At the foot of a drone's landing leg, a 25 mm carbon strut meets an 18 mm carbon skid tube at right angles, and this part joins them for good. From the skid's axis, the strut's end stands 12 mm up and has a 3.1 mm cross hole 14 mm above that end, square to the skid; the ground lies 16 mm below the axis. Hard landings put 120 N on the skid up to 196 mm from the strut, which also twists the strut with about 10 N m, as it leans 25° from plumb across the skid, on wet grass and gravel; 300 a year.

The skid shouldn't be weakened where it bends most, so it passes unbroken through a closed sleeve and isn't drilled. The sleeve is 46 mm long, with an 18.2 mm bore for epoxy: π x 18 x 46 = 2,600 mm² of bond. At 21 mm outside it stays 5.5 mm off the ground.

The strut stands 32 mm deep in a slit collar with two M3 clamp screws. Friction alone shouldn't have to hold the twist, so a 3 mm spring pin goes through collar and strut, 26 mm above the skid's axis. Across the tube, 10 N m is only about 420 N on each side of the pin.

Between the two bores 2.9 mm of metal remains. A saddle tapers from the collar to the sleeve. Milled 6061 gives both bores square to each other in one piece, black anodised against the wet.

The part in build123d (millimetres):

```python
"""Tee."""

import math
from build123d import *

M3 = 3
M3_CLEAR = 3.2
LEAD_IN = 0.5
CORNER_R = 3.3
LEDGE_Z = 15
TUBE_BORE = 25.1
COLLAR_D, COLLAR_FLATS, RIB_W = 29, 28, 10
SLIT_W, SAW_D, SAW_Z, SAW_STOP = 1.2, 40, 30.5, 19  # the slit ends in the saw's arc
CROSS_IN = 14
CROSS_HOLE = 3.1
SKID_D = 18
TEE_L, TEE_SLEEVE, TEE_BORE, TEE_H, TEE_FLOOR = 46, 21, SKID_D + 0.2, 44, 12
TEE_RIB, TEE_EAR_L, TEE_CLAMPS, TEE_BLEND = (23, 19.5, 5), 26.5, (5, 21.5), 5
TEE_PIN = (3, 30)


def polar(r, angle, across=0):
    """The point r along a ray at that angle, and across to its left."""
    c, s = math.cos(math.radians(angle)), math.sin(math.radians(angle))
    return r * c - across * s, r * s + across * c


def at(x, y, z, way=(0, 0, 1)):
    """A place whose z axis points that way."""
    return Plane((x, y, z), z_dir=way).location


UP = (0, 0, 1)
AFT = (0, 1, 0)


def bore(place, diameter, depth):
    """A flat-bottomed hole below that place, as a solid to take away."""
    return place * Solid.make_cylinder(diameter / 2, depth, Plane((0, 0, -depth)))


def collar_body(length, rib, relief=None):
    """A tube collar along +x from its root, with two flats, and a rib for the clamp screws toward -z, which is cut back over the relief."""
    height, _, root = rib
    with BuildPart() as collar:
        with BuildSketch(Plane.YZ) as section:
            Circle(COLLAR_D / 2)
            Rectangle(COLLAR_FLATS, 2 * COLLAR_D, mode=Mode.INTERSECT)
            Rectangle(RIB_W, height, align=(Align.CENTER, Align.MAX))
            fillet(section.vertices().group_by(Axis.Y)[1], root)
            fillet(section.vertices().group_by(Axis.Y)[0], 1)
        extrude(amount=length)
        if relief:
            with BuildSketch(Plane.XZ):
                with Locations((relief[0], -LEDGE_Z)):
                    RectangleRounded(relief[1] - relief[0], height, CORNER_R, align=(Align.MIN, Align.MAX))
            extrude(amount=COLLAR_D, both=True, mode=Mode.SUBTRACT)
    return collar.part


def collar_cuts(length, depth, rib, clamps, stop=SAW_STOP, cross=CROSS_HOLE):
    """What is cut from that collar: the tube's seat with its lead-in, the slit, and the holes of clamp screws and cross pin."""
    with BuildPart() as cuts:
        with BuildSketch():
            r = TUBE_BORE / 2
            Polygon((length - depth, 0), (length, 0), (length, r + LEAD_IN), (length - LEAD_IN, r), (length - depth, r), align=None)
        revolve(axis=Axis.X)
        with BuildSketch(Plane.XZ):
            SlotCenterPoint((stop + length, -SAW_Z), (stop, -SAW_Z), SAW_D)
        extrude(amount=SLIT_W / 2, both=True)
        for inset in clamps:
            add([bore(at(length - inset, side * RIB_W, -rib[1], (0, side, 0)), d, RIB_W) for side, d in ((1, M3_CLEAR), (-1, M3))])
        add(bore(at(length - depth + CROSS_IN, COLLAR_D, 0, AFT), cross, 2 * COLLAR_D))
    return cuts.part


TEE_NECK = TEE_SLEEVE / 2
TEE_COLLAR = Plane((0, 0, TEE_NECK), x_dir=UP, z_dir=AFT).location

length = TEE_H - TEE_NECK
barrel = TEE_COLLAR * collar_body(length, TEE_RIB)
cuts = TEE_COLLAR * collar_cuts(length, TEE_H - TEE_FLOOR, TEE_RIB, TEE_CLAMPS, cross=TEE_PIN[0])
with BuildPart() as tee:
    with BuildSketch(Plane.XY.offset(TEE_NECK)) as saddle:
        Circle(COLLAR_D / 2)
        Rectangle(COLLAR_FLATS, COLLAR_D, mode=Mode.INTERSECT)
        Rectangle(TEE_SLEEVE, TEE_L)
        fillet([v for v in saddle.vertices() if abs(v.X) < TEE_NECK + 0.01 and abs(v.Y) < COLLAR_D / 2], TEE_BLEND)
    extrude(amount=-TEE_SLEEVE)
    with BuildSketch(Plane.XZ):  # the saddle tapers from the collar's flats to the sleeve
        slope = math.atan2(TEE_NECK, COLLAR_FLATS / 2) - math.acos(TEE_NECK / math.hypot(TEE_NECK, COLLAR_FLATS / 2))
        x, z = polar(TEE_NECK, math.degrees(slope))
        Circle(TEE_NECK)
        Polygon((x, z), (COLLAR_FLATS / 2, TEE_NECK), (-COLLAR_FLATS / 2, TEE_NECK), (-x, z), align=None)
    extrude(amount=TEE_L / 2, both=True, mode=Mode.INTERSECT)
    add(barrel)
    with BuildSketch(Plane.XZ.offset(LEDGE_Z), Plane.XZ.offset(-TEE_L / 2)):  # the sleeve's round ends, and the gap under the ear
        Rectangle(2 * COLLAR_D, 2 * (TEE_H - TEE_EAR_L))
        Circle(TEE_NECK, mode=Mode.SUBTRACT)
    extrude(amount=TEE_L / 2 - LEDGE_Z, mode=Mode.SUBTRACT)
    with BuildSketch(Plane.YZ) as ear:  # the ear's rounded corners
        with Locations((-LEDGE_Z, TEE_H - TEE_EAR_L)):
            Rectangle(TEE_RIB[0] - LEDGE_Z, TEE_EAR_L, align=(Align.MAX, Align.MIN))
        square = ear.sketch_local
        rounded = fillet(ear.vertices().group_by(Axis.X)[0], TEE_BLEND - 1)
        add(square)
        add(rounded, mode=Mode.SUBTRACT)
    extrude(amount=RIB_W, both=True, mode=Mode.SUBTRACT)
    add(cuts, mode=Mode.SUBTRACT)
    with BuildSketch():
        r, end = TEE_BORE / 2, TEE_L / 2
        Polygon((0, -end), (r, -end), (r, end - LEAD_IN), (r + LEAD_IN, end), (0, end), align=None)
    revolve(axis=Axis.Y, mode=Mode.SUBTRACT)

result = tee.part
```
